Front half of a ball feeder. A rotor at the bottom pushes 40 mm balls up a vertical way in single file. Users should be able to see the balls, and to take out a stuck one from the front.

Datum: the way's axis; the joint with the rear half is the plane y = 0, and front is −y. z is from the ground.
- Rear half: way x ±21.8, up to z = 445; round chamber, radius 56.5 about (−34, 119).
- Rotor: axis (−33, 122), fingers 8 mm thick reaching 51 mm. Its 10.5 mm stem comes out in front with two stirring springs.
- Balls arrive over a sill at z = 63, x −58 to −12.
- A check spring sits on a post at (39, 105) and must not slip off forward. Its leg reaches into the way through the wall at +x, on the joint, and swings between z = 128 and 172.
- A ball counter on the rear half looks into the way through the wall at −x, on the joint, at z = 380. Its beam needs a window 5 mm wide and 12 mm high, half of it in each part.
- Screws from behind: 2.9 mm at (±32, 255) and (±32, 345), tips at y = −11.5.
- Screws from the front, into the rear half: 2.9 mm at (−79, 71.5), (11, 71.5) and in the check spring's post, heads seated at y = −2.5.
- An outer window closes the way's front from z = 215 to 425. Its M3 thumb screws enter from both sides at y = −9, z = 316, and seat at x = ±31.5.

10,000 a year.

Seeing the balls settles the material: clear polycarbonate, injection moulded with 2.5 mm walls and parted on the flat joint. The two side bosses and their holes lie across the draw, so the mould needs a slide on each side to form them.

The shell mirrors the rear half, so a 40 mm ball has 43.6 mm between the walls. The chamber's front is cut away over the side where balls enter, down to its rim, so no lip stops them at the sill. The edge that ends this opening is slanted, to turn away a ball that is only half in. A 26 mm hole round the axis passes the rotor's stem.

In the upper part of the chamber a blade lifts balls off the rotor. It stops 5.5 mm short of the joint, which leaves the 8 mm fingers room to pass.

The way is open in front from z = 215 to 425 as a hatch. Beside it, 13 mm long bosses take the screws from behind, and two side bosses hold M3 brass inserts for the thumb screws. A flat ear covers the end of the check spring's post.

CAD program (CadQuery, mm):

```python
"""Channel cover."""

import math
import cadquery as cq

WALL, DRAFT, DEEP_DRAFT = 2.5, 1.0, 0.6
PILOT = 2.3
CLEAR = 3.2
INSERT_D, INSERT_L = 4, 4  # M3 heat-set insert
BORE = 43.6  # ball way
SPINE_X = 32
RECESS_X = 34
WINDOW_SCREW = (-9, 316)
WINDOW_SEAT = RECESS_X - WALL - 0.05
HATCH_Z0 = 215
HATCH_Z1 = 425
STACK_SCREWS = [(s * SPINE_X, z) for s in (-1, 1) for z in (255, 345)]
ROTOR_X = -33
ROTOR_Z = 122
ROTOR_T = 9
CHAMBER_AT, CHAMBER_R = (ROTOR_X - 1, ROTOR_Z - 3), 56.5  # widest at the sill, where a ball needs room to enter between two fingers
CHANNEL_TOP, ENTRY_HUB_D = 445, 26
ENTRY_START, ENTRY_END, ENTRY_KNEE = 110, 315, 21  # the angles of the inlet's edges; the closing one starts beside the hub
COVER_SCREWS = [(CHAMBER_AT[0] + s * 45, 71.5) for s in (-1, 1)]
CHECK_AT, CHECK_WIRE, CHECK_COIL_R, CHECK_LEG, CHECK_TAIL, CHECK_LEAN = (39, 105), 0.7, 3.6, 65, 14, 26
CHECK_SLOT = 3
CHECK_STOP_Z = 128
COUNTER_AT = (-32, 380)


def slope(degrees):
    return math.tan(math.radians(degrees))


def polar(r, degrees, centre=(0, 0)):
    return centre[0] + r * math.cos(math.radians(degrees)), centre[1] + r * math.sin(math.radians(degrees))


def block(x0, x1, y0, y1, z0, z1):
    return cq.Workplane("XY").box(x1 - x0, y1 - y0, z1 - z0, centered=False).translate((x0, y0, z0))


def peg(root, tip, d, draft=DEEP_DRAFT):
    """A boss from root to tip, d across at its tip."""
    run = cq.Vector(*tip) - cq.Vector(*root)
    length = run.Length
    return cq.Workplane(obj=cq.Solid.makeCone(d / 2 + length * slope(draft), d / 2, length, cq.Vector(*root), run))


def channel_body(grow):
    """Half of the rotor chamber and of the ball way, from the seam at y = 0 to the front."""
    half = BORE / 2 + grow
    x, z = CHAMBER_AT
    chamber = peg((x, 0, z), (x, -half, z), 2 * (CHAMBER_R + grow), DRAFT)
    lean = half * slope(DRAFT)
    way = (
        cq.Workplane("XY", origin=(0, 0, ROTOR_Z))
        .polyline([(half + lean, 0), (half, -half), (-half, -half), (-half - lean, 0)])
        .close()
        .extrude(CHANNEL_TOP - ROTOR_Z)
    )
    return chamber.union(way)


def check_stop():
    """A point on the inner side of the check spring's leg, at a height."""
    x, z = polar(CHECK_COIL_R + CHECK_WIRE / 2, 180 + CHECK_LEAN, CHECK_AT)
    return lambda height: (x - (height - z) * slope(CHECK_LEAN), height)


def check_slot():
    """The slot of the check spring, whose sloping end sets the lean of its leg."""
    half, on_leg, top = BORE / 2, check_stop(), CHECK_AT[1] + CHECK_LEG + 2
    low = on_leg(CHECK_STOP_Z - 8)
    return (
        cq.Workplane("XZ")
        .polyline([(half - 2, CHECK_STOP_Z), on_leg(CHECK_STOP_Z), low, (low[0], top), (half - 2, top)])
        .close()
        .extrude(CHECK_SLOT / 2, both=True)
    )


def check_bracket():
    """The plate that holds the check spring's coil and tail."""
    x, z = CHECK_AT
    foot, bend, head = (x - 1, z - CHECK_TAIL - 1), (x + 5, z - 2), (x + 5, z + 5)
    plate = cq.Workplane("XZ").polyline([(10, foot[1]), foot, bend, head, (10, head[1])]).close().extrude(WALL)
    for (u, v), r in ((foot, 2), (bend, 4), (head, 4.5)):
        plate = plate.edges(cq.selectors.NearestToPointSelector((u, -WALL / 2, v))).fillet(r)
    return plate


def channel_inlet():
    """The chamber's front is open down to its rim, from where the fingers leave the blade to where they begin to lift.

    The closing edge is slanted, so that it turns away a ball that is only half in.
    """
    axis, knee, reach = (ROTOR_X, ROTOR_Z), (ROTOR_X + ENTRY_KNEE, ROTOR_Z), 3 * CHAMBER_R
    depth = 2 * WALL
    front = cq.Workplane("XZ", origin=(0, -BORE / 2, 0))
    sector = (
        front.polyline([
            axis,
            polar(reach, ENTRY_START, axis),
            polar(reach, (ENTRY_START + ENTRY_END) / 2, axis),
            polar(reach, ENTRY_END, knee),
            knee,
        ])
        .close()
        .extrude(depth)
        .edges(cq.selectors.NearestToPointSelector((knee[0], -BORE / 2 - depth / 2, knee[1])))
        .fillet(10)
    )
    rim = front.moveTo(*CHAMBER_AT).circle(CHAMBER_R).extrude(depth)
    hub = front.moveTo(*axis).circle(ENTRY_HUB_D / 2).extrude(depth)
    return sector.intersect(rim).union(hub)


half = BORE / 2

# the shell and its ears
ear_end = SPINE_X + 4.5
ears = (
    cq.Workplane("XZ")
    .pushPoints([(math.copysign((half + ear_end) / 2, x), z) for x, z in STACK_SCREWS])
    .rect(ear_end - half, 12)
    .extrude(WALL)
    .edges("|Y")
    .fillet(2)
)
cover = channel_body(WALL).union(ears)
for x, z in COVER_SCREWS:
    cover = cover.union(peg((x, 0, z), (x, -WALL, z), 14))
cover = cover.cut(channel_body(0))

# the blade that strips the balls off the rotor
blade_z0, blade_z1 = ROTOR_Z + 12, CHAMBER_AT[1] + CHAMBER_R + 1
blade_x0, blade_x1 = -half - WALL, -half - 0.1
blade = (
    cq.Workplane("ZX", origin=(0, -half - 1, 0))
    .center((blade_z0 + blade_z1) / 2, (blade_x0 + blade_x1) / 2)
    .rect(blade_z1 - blade_z0, blade_x1 - blade_x0)
    .extrude(half - ROTOR_T / 2, taper=DEEP_DRAFT)
)
cover = cover.union(blade)

# the check spring's slot and a window for the counter's beam
cover = cover.cut(check_slot())
cover = cover.cut(block(-half - 5, -half + 2, -2.5, 2.5, COUNTER_AT[1] - 6, COUNTER_AT[1] + 6))

# screw bosses
for x, z in STACK_SCREWS:
    cover = cover.union(peg((x, 0, z), (x, -13, z), 6.4))
for s in (-1, 1):
    cover = cover.union(peg((s * (half + 1), *WINDOW_SCREW), (s * WINDOW_SEAT, *WINDOW_SCREW), 2 * INSERT_D))

# an ear that keeps the check spring on its post
cover = cover.union(check_bracket().cut(channel_body(1)))

# screw and insert holes
cover = cover.cut(cq.Workplane("XZ").pushPoints([*COVER_SCREWS, CHECK_AT]).circle(CLEAR / 2).extrude(WALL))
cover = cover.cut(cq.Workplane("XZ").pushPoints(STACK_SCREWS).circle((PILOT + 0.1) / 2).extrude(13))
insert_start = WINDOW_SEAT - INSERT_L - 3
for s in (-1, 1):
    cover = cover.cut(
        cq.Workplane("YZ", origin=(s * insert_start, 0, 0))
        .moveTo(*WINDOW_SCREW)
        .circle(INSERT_D / 2)
        .extrude(s * (70 - insert_start))
    )

# where the balls come in and the stirring springs come out, and the hatch behind the window
cover = cover.cut(channel_inlet())
cover = cover.cut(block(-half, half, -30, -half, HATCH_Z0, HATCH_Z1))

result = cover
```
